We need the top of a mobile robot's lift, 200 a year, on which carriers of up to 100 kg with a 600 × 600 mm base are pushed on and off. It rests on an octagonal steel plate, 408 mm across its main sides and 429 mm across the diagonals, with M8 threads at (±180, 0), (0, ±180) and (±128, ±128) mm from the centre. A frame for a cloth cover hangs from its underside on eight M4 screws that enter 8 mm, at (±92, ±216) and (±216, ±92) mm. The robot may be no wider than 800 mm, and nothing may stand above the surface.

Carriers slide across this surface, so I want a hard, smooth sheet that needs no coating: phenolic laminate, routed to outline. At 720 mm square it leaves 60 mm round a centred carrier and stays inside the width limit.

The worst load is a carrier's foot at one corner of the table, where it may come while the carrier is pushed on or off. If the carrier's weight is uneven, half of it, 490 N, may stand there, about 290 mm outside the steel plate, and make 142 N m. Over the 148 mm of the plate's diagonal side, 15 mm of laminate sees about 26 MPa, which is low for this material.

The thickness also suits the screws. Eight M8 heads are sunk flush into the top. From below, the M4 threads are 9.5 mm deep, and their drill holes stop almost 4 mm short of the surface. The corners are rounded to 4 mm, and a 1 mm chamfer round the top edge spares hands and carriers.

The part in CadQuery (millimetres):

```python
"""Table."""

import cadquery as cq

FLANGE_SCREWS = [p for a in (-92, 92) for b in (-216, 216) for p in ((a, b), (b, a))]
TABLE, TABLE_T, TABLE_R = 720, 15, 4
TABLE_SCREWS = [*(p for r in (-180, 180) for p in ((r, 0), (0, r))), *((x, y) for x in (-128, 128) for y in (-128, 128))]
PITCH = {3: 0.5, 4: 0.7, 5: 0.8, 6: 1, 8: 1.25, 12: 1.75}
TAP_DRILL = {3: 2.5, 4: 3.3, 5: 4.2, 6: 5, 8: 6.8, 12: 10.2}
CLEARANCE = {3: 3.4, 4: 4.5, 5: 5.5, 6: 6.6, 8: 9}
SUNK_HEAD = 2.24  # times the thread, ISO 10642


def drilled(body, points, d, depth):
    return body.faces("<Z").workplane(origin=(0, 0, 0)).pushPoints(points).hole(d, depth)


def pilot_depth(d, depth):
    return depth + 2.5 * PITCH[d]


def tapped(body, points, d, depth):
    """Blind threads, each with the tap drill's hole under it."""
    body = drilled(body, points, d, depth)
    return drilled(body, points, TAP_DRILL[d], pilot_depth(d, depth))


def countersunk(body, points, d):
    top = body.faces(">Z").workplane(origin=(0, 0, 0))
    return top.pushPoints(points).cskHole(CLEARANCE[d], SUNK_HEAD * d, 90)


table = (
    cq.Workplane("XY")
    .rect(TABLE, TABLE)
    .extrude(TABLE_T)
    .edges("|Z")
    .fillet(TABLE_R)
    .faces(">Z")
    .edges()
    .chamfer(1)
)
table = countersunk(table, TABLE_SCREWS, 8)
table = tapped(table, FLANGE_SCREWS, 4, 9.5)

result = table
```
